- Stiffens a lifting platform crosswise, under its 10 mm top plate.
- Datum: the platform's middle and the plate's underside.
- Edge lips have their inner faces at ±825. A 3 mm apron lies inside each, from 50 below the datum downward.
- Two lengthwise ribs, 8 thick and 110 deep, cross at ±660.
- Jacks push up at ±400, through pads that bridge the last two ribs at each end.
- Worst load: a 2 t fixture with its four feet over two inner ribs, at ±225, so 4.9 kN a foot. The inner ribs rest on the lengthwise ones.
- The outermost ribs also face the fixed deck, 10 thick and level with the plate, across a 4 mm seam. The platform rises 105, and no gap may open below its edge.
- Quantity: 84 a year, seven to a platform.

Depth comes from the lift. With the platform 105 mm up, a 110 mm rib still ends 5 mm below the deck's underside, so the seam stays closed. All seven ribs share that depth.

Strength follows: an inner rib spans 1,320 mm between the lengthwise ones, and a foot 435 mm from each end gives 4.9 × 0.435 = 2.1 kN m. An 8 × 110 section has 16,100 mm³, which gives 132 MPa before the top plate helps.

The rib must pass the two lengthwise ones, so it has slots 8.4 mm wide, open at the bottom and 55 deep, for a half lap. They lie outside the jacks, away from the greatest bending. Small notches at the ends, 3 mm by 60, let the aprons in.

It is laser-cut from S355 plate, slots and notches included, so the ribs locate each other before welding.

The model, in CadQuery:

```python
"""Cross rib, drawn lying flat: x runs across the platform from its middle, y up from the plate's underside, z through the thickness."""

import cadquery as cq

DECK_TOP, DECK_T = 700, 10
DECK_Z = DECK_TOP - DECK_T
WALL_X = 845
LIP_Z = 630
LIP_T = 20
APRON_T = 3
APRON_LAP = 10
RIB_H, RIB_T, LONG_RIB_X = 110, 8, 660
WELD_PLAY = 0.4  # of the lengthwise ribs in their slots
SIDES = (1, -1)


def make_cross_rib():
    rib_end = WALL_X - LIP_T
    apron_top = LIP_Z + APRON_LAP - DECK_Z

    rib = (
        cq.Workplane("XY")
        .center(0, -RIB_H / 2)
        .rect(2 * rib_end, RIB_H)
        .extrude(RIB_T / 2, both=True)
    )
    slots = (
        cq.Workplane("XY")
        .pushPoints([(side * LONG_RIB_X, -RIB_H) for side in SIDES])
        .rect(RIB_T + WELD_PLAY, RIB_H)  # half lap
        .extrude(RIB_T, both=True)
    )
    # room for the apron at the lower corners
    notches = (
        cq.Workplane("XY")
        .pushPoints([(side * rib_end, -RIB_H) for side in SIDES])
        .rect(2 * APRON_T, 2 * (apron_top + RIB_H))
        .extrude(RIB_T, both=True)
    )
    return rib.cut(slots).cut(notches)


result = make_cross_rib()
```
